Please design the right foot of a small card robot. It stands before the body, steadies it against tipping forward, and houses a beeper.

Datum: floor z = 0, the body's front face y = 0 with the foot toward -y, the foot's middle x = 0; the robot's middle lies toward -x. The body's front is 1.5 thick and has an L-shaped slot, 1.8 wide, with its corner at x = -13.2, z = 26.2. One leg runs across to x = -0.4, the other down to z = 6.4. An 8 mm hole at x = 2, z = 13 takes the beeper's two wires.

The beeper is 12.2 across and 6.5 thick and sounds through its flat face, which should point to the robot's middle. The robot weighs 150 g, so allow 1.5 N on the foot. Children fold it by hand, indoors. We need 20,000 a year.

The L-shaped slot sets the foot's height and its inner edge, so it becomes a box 26 wide, 26 high and 25 deep with an open back. Through that back the beeper goes in and its wires leave.

One blank of 1.5 mm E-flute board, cut on a steel-rule die, makes it. Top, front and sole are a strip, and the sides hang from the top. They end in flaps above the sole, whose two tongues tuck up through notches in the side folds and close the box without glue. The tongues are 6.5 high and stay just under the beeper, whose lower edge is at z = 6.9.

A 7 mm tab on the top and a 9 mm tab on the inner side enter the slot. Each has a single 1.5 mm shoulder. The open box racks at its creases to let the shoulders through, then squares up and locks. An 8 mm hole in the inner side lets the sound out. The card has no seat for the beeper, so a dab of glue on its rim holds it to the inner side, centred over that hole.

CAD program (CadQuery, mm):

```python
"""Right foot. Its inner side is -x, and its open back lies on y = 0."""

import math

import cadquery as cq

T = 1.5  # E flute; its flutes and liners are drawn as one solid card
FOLD_R = T  # inside a fold; a crease is a little tighter
FOLD = FOLD_R + T  # outside a fold
PLAY = 0.1  # between two layers, and to each side of a tab
RELIEF = 0.5  # between two folds that meet at a corner
CREASE_OPEN = 22  # one rule cuts it and the fold opens it; it is a window over so many degrees of the fold
WAVE_PITCH, WAVE_R, WAVE_DEPTH = 1.8, 0.8, 0.3  # the wave rule that keeps edges from cutting fingers
SHOULDER, TAB_HEAD, TAB_LAND, TAB_TIP = 2.5, 6, 1.5, 1  # of a locking tab
FOOT_W = 26
FOOT_D = 25
FOOT_H = 26
FOOT_FRONT_W = 25
FOOT_HOLE_D, FOOT_HOLE_Y = 8, -10.5
FOOT_NOTCH, FOOT_NOTCH_Y = 8, -12  # as tall as the fold that it cuts
FOOT_CUT, FOOT_CUTS_Y = 3.5, (-5.5, -14.5)
FOOT_SLOT_W = 12.5
FOOT_SLOT_H = 19.5
FOOT_TOP_TAB, FOOT_SIDE_TAB, FOOT_SHOULDER = 7, 9, 1.5
FOOT_FLAP, FOOT_TUCK_H = 9, 6.5
SIDES = (-1, 1)
BASE = (True, True, False)


def folded(plane, *corners):
    """The section of a folded strip; its outer face runs anticlockwise through the corners."""
    corners = [cq.Vector(corner) for corner in corners]
    left = [cq.Vector(0, 0, 1).cross((b - a).normalized()) for a, b in zip(corners, corners[1:])]
    centres = [p + (m + n) * (FOLD / (1 + m.dot(n))) for p, m, n in zip(corners[1:], left, left[1:])]
    folds = list(zip(centres, left, left[1:]))
    section = cq.Workplane(plane).moveTo(corners[0].x, corners[0].y)
    for centre, m, n in folds:
        start = centre - m * FOLD
        section = section.lineTo(start.x, start.y).threePointArc(centre - (m + n).normalized() * FOLD, centre - n * FOLD)
    section = section.lineTo(corners[-1].x, corners[-1].y)
    end = corners[-1] + left[-1] * T
    section = section.lineTo(end.x, end.y)
    for centre, m, n in reversed(folds):
        start = centre - n * FOLD_R
        section = section.lineTo(start.x, start.y).threePointArc(centre - (m + n).normalized() * FOLD_R, centre - m * FOLD_R)
    end = corners[0] + left[0] * T
    return section.lineTo(end.x, end.y).close()


def crease_cut(plane, centre, toward):
    """The wedge that a cut takes out of a fold about that centre."""
    u, v = centre
    angles = [math.radians(toward + s * CREASE_OPEN / 2) for s in SIDES]
    rim = [(u + 2 * FOLD * math.cos(a), v + 2 * FOLD * math.sin(a)) for a in angles]
    return cq.Workplane(plane).polyline([centre, *rim]).close()


def tab(plane, width, sides=(), shoulder=SHOULDER, neck=T + PLAY, head=TAB_HEAD):
    """A tab from y = 0: a neck that lies in a slot, and a head with a square shoulder on each of the given sides."""
    x, tip = width / 2, neck + head
    locking = [(x, 0), (x, neck), (x + shoulder, neck), (x + shoulder, neck + TAB_LAND), (x - TAB_TIP, tip)]
    plain = [(x, 0), (x, tip - TAB_TIP), (x - TAB_TIP, tip)]
    left, right = ([(s * u, v) for u, v in (locking if s in sides else plain)] for s in SIDES)
    return cq.Workplane(plane).polyline([*right, *reversed(left)]).close()


def wave(plane, start, end):
    """The bites of the wave rule along a straight edge; the board lies to the left of it."""
    run = cq.Vector(end) - cq.Vector(start)
    way, count = run.normalized(), int(run.Length / WAVE_PITCH)
    middle = cq.Vector(start) + run * 0.5 + cq.Vector(way.y, -way.x) * (WAVE_R - WAVE_DEPTH)
    centres = [middle + way * (WAVE_PITCH * (k - (count - 1) / 2)) for k in range(count)]
    return cq.Workplane(plane).pushPoints(centres).circle(WAVE_R)


def across(y):
    """The plane at y, with x to the right and z up; its normal points to -y."""
    return cq.Plane.named("XZ", (0, y, 0))


x, side_d, flap_z = FOOT_W / 2, FOOT_D - FOLD - RELIEF, T + PLAY
tuck_x = x - T - PLAY

# Top, front and sole are one strip; the sides hang from the top.
foot = folded("YZ", (-side_d, FOOT_H), (-FOOT_D, FOOT_H), (-FOOT_D, 0), (-side_d - PLAY, 0)).extrude(FOOT_FRONT_W / 2, both=True)
foot = foot.cut(
    cq.Workplane("XY").pushPoints([(s * x, -side_d, FOOT_H) for s in SIDES]).box(2 * FOLD, 2 * RELIEF, 2 * T)
)
foot = foot.union(
    folded("XZ", (x - FOOT_FLAP, flap_z), (x, flap_z), (x, FOOT_H), (-x, FOOT_H), (-x, flap_z), (FOOT_FLAP - x, flap_z)).extrude(side_d)
)

# The sides end in flaps above the sole; its two tongues tuck into the slots of their folds
foot = foot.cut(
    cq.Workplane("XY")
    .pushPoints([(s * x, FOOT_NOTCH_Y, flap_z) for s in SIDES])
    .box(2 * (x - tuck_x + FOLD - 4 * PLAY), FOOT_NOTCH, FOLD, centered=BASE)
)
foot = foot.union(
    cq.Workplane("XY", origin=(0, -FOOT_D + FOLD, 0)).box(2 * (tuck_x - FOLD), side_d, T, centered=(True, False, False))
)
foot = foot.union(
    folded(across(FOOT_NOTCH_Y), (-tuck_x, FOOT_TUCK_H), (-tuck_x, 0), (tuck_x, 0), (tuck_x, FOOT_TUCK_H)).extrude(FOOT_NOTCH / 2 - PLAY, both=True)
)
for s in SIDES:
    for y in FOOT_CUTS_Y:
        foot = foot.cut(crease_cut(across(y), (s * (x - FOLD), FOOT_H - FOLD), 90 - s * 45).extrude(FOOT_CUT / 2, both=True))
    foot = foot.cut(wave(across(-FOOT_D), *[(s * FOOT_FRONT_W / 2, z) for z in (FOLD, FOOT_H - FOLD)][::s]).extrude(-T))
for start in (-x, x - T):
    side = cq.Plane.named("YZ", (start, 0, 0))
    foot = foot.cut(wave(side, (-side_d, FOOT_H - FOLD), (-side_d, flap_z + FOLD)).extrude(T))

# Tabs for the body's L-shaped slot; the open box racks at its creases to let their shoulders in
top_tab = cq.Plane.named("XY", (FOOT_SLOT_W - FOOT_TOP_TAB / 2 - x, 0, FOOT_H - T))
foot = foot.union(tab(top_tab, FOOT_TOP_TAB, (1,), FOOT_SHOULDER).extrude(T))
side_tab = cq.Plane((-x, 0, FOOT_H - FOOT_SLOT_H + FOOT_SIDE_TAB / 2), (0, 0, -1), (1, 0, 0))
foot = foot.union(tab(side_tab, FOOT_SIDE_TAB, (1,), FOOT_SHOULDER).extrude(T))
foot = foot.cut(
    cq.Workplane("YZ", origin=(-x, 0, 0)).center(FOOT_HOLE_Y, FOOT_H / 2).circle(FOOT_HOLE_D / 2).extrude(T)
)

result = foot
```
